- Contact under a robot vacuum, through which its station charges it at 25.2 V and 2 A.
- Two a robot, so 200,000 a year.
- Datum: the pad's centre on the underside of the plastic floor; y is the direction of travel, z up.
- The floor is 2.5 thick. Two slots pass through it at y ±8.75, each 5 across the travel and 1 along it.
- A spring-loaded pin with a round tip 3 across slides onto the pad along y at each docking. It may sit 0.75 off line to either side.
- A lead is soldered on inside the robot.
- Several dockings a day, floor dust, now and then a damp cloth.

The pad is one strip of 0.5 mm brass: a 12 x 16 face under the floor, with a tab folded up at each end in the direction of travel. The pin therefore rides onto a bend with a 1 mm outer radius and not onto a cut edge. The tabs are 5 wide, more than the pin's tip and its error together.

The tabs pass through the slots and locate the pad, which is glued to the floor. They reach 7 up, so 4.5 stands clear inside, enough to solder the lead away from the plastic. Across the travel they fit the slots size for size, so the die must hold that width on the low side.

Brass folds at an inside radius equal to its thickness, conducts well and solders. Nickel plating keeps the face from tarnishing. A progressive die notches, folds and cuts off each pad from strip, with no handling between.

The model, in build123d:

```python
"""Charging pad. Its top face is z = 0; two tabs go up through the floor."""

import math
from build123d import *

PAD_SIZE = (12, 16)
PAD_SHEET = 0.5
SIDE = Plane.YZ
SIDES = (1, -1)


def polar(radius, angle, at=(0, 0)):
    return at[0] + radius * math.cos(math.radians(angle)), at[1] + radius * math.sin(math.radians(angle))


def polygon(points, radius=0):
    """Corners as (x, y) or (x, y, radius)."""
    if sum(a[0] * b[1] - a[1] * b[0] for a, b in zip(points, [*points[1:], points[0]])) < 0:
        points = points[::-1]
    face = Face(Wire.make_polygon([p[:2] for p in points]))
    for p in points:
        if r := p[2] if len(p) > 2 else radius:
            face = face.fillet_2d(r, [face.vertices().sort_by_distance((*p[:2], 0))[0]])
    return Sketch([face])


def rect(x0, x1, y0, y1, radius=0, grow=0):
    (x0, x1), (y0, y1) = sorted((x0, x1)), sorted((y0, y1))
    return polygon([(x0 - grow, y0 - grow), (x1 + grow, y0 - grow), (x1 + grow, y1 + grow), (x0 - grow, y1 + grow)], radius and radius + grow)


def plate(width, length, *spots, radius=0):
    return Sketch([rect(x - width / 2, x + width / 2, y - length / 2, y + length / 2, radius).face() for x, y in spots or [(0, 0)]])


def sector(inner, outer, start, end, at=(0, 0)):
    arcs = [Edge.make_three_point_arc(*(polar(r, a, at) for a in (start, (start + end) / 2, end))) for r in (inner, outer)]
    return Sketch([Face(Wire([*arcs, *(Edge.make_line(polar(inner, a, at), polar(outer, a, at)) for a in (start, end))]))])


def prism(sketch, start, end, draft=0, on=Plane.XY):
    """The sketch at level start, extruded to level end and narrowing on its way by the draft."""
    base, way, solids = on.offset(start), on.z_dir * math.copysign(1, end - start), []
    for face in sketch.faces():
        solid = Solid.extrude(base * face, way * abs(end - start))
        if draft:
            sides = [f for f in solid.faces() if abs(f.normal_at().dot(way)) < 0.5]
            solid = solid.draft(sides, Plane(base.origin, z_dir=way), draft)
        solids.append(solid)
    return Part(solids)


def pad(sketch, start, end, draft=0, on=Plane.XY):
    add(prism(sketch, start, end, draft, on))


PAD_TAB, PAD_BEND = (5, 7), 0.5  # width and height of the tabs; inside radius

half, (width, height) = PAD_SIZE[1] / 2, PAD_TAB
with BuildPart() as contact:
    pad(plate(*PAD_SIZE, radius=1), -PAD_SHEET, 0)
    for side in SIDES:
        angles = (270, 360) if side > 0 else (180, 270)
        leg = rect(side * (half + PAD_BEND), side * (half + PAD_BEND + PAD_SHEET), PAD_BEND, height)
        pad(sector(PAD_BEND, PAD_BEND + PAD_SHEET, *angles, (side * half, PAD_BEND)) + leg, -width / 2, width / 2, on=SIDE)

result = contact.part
```
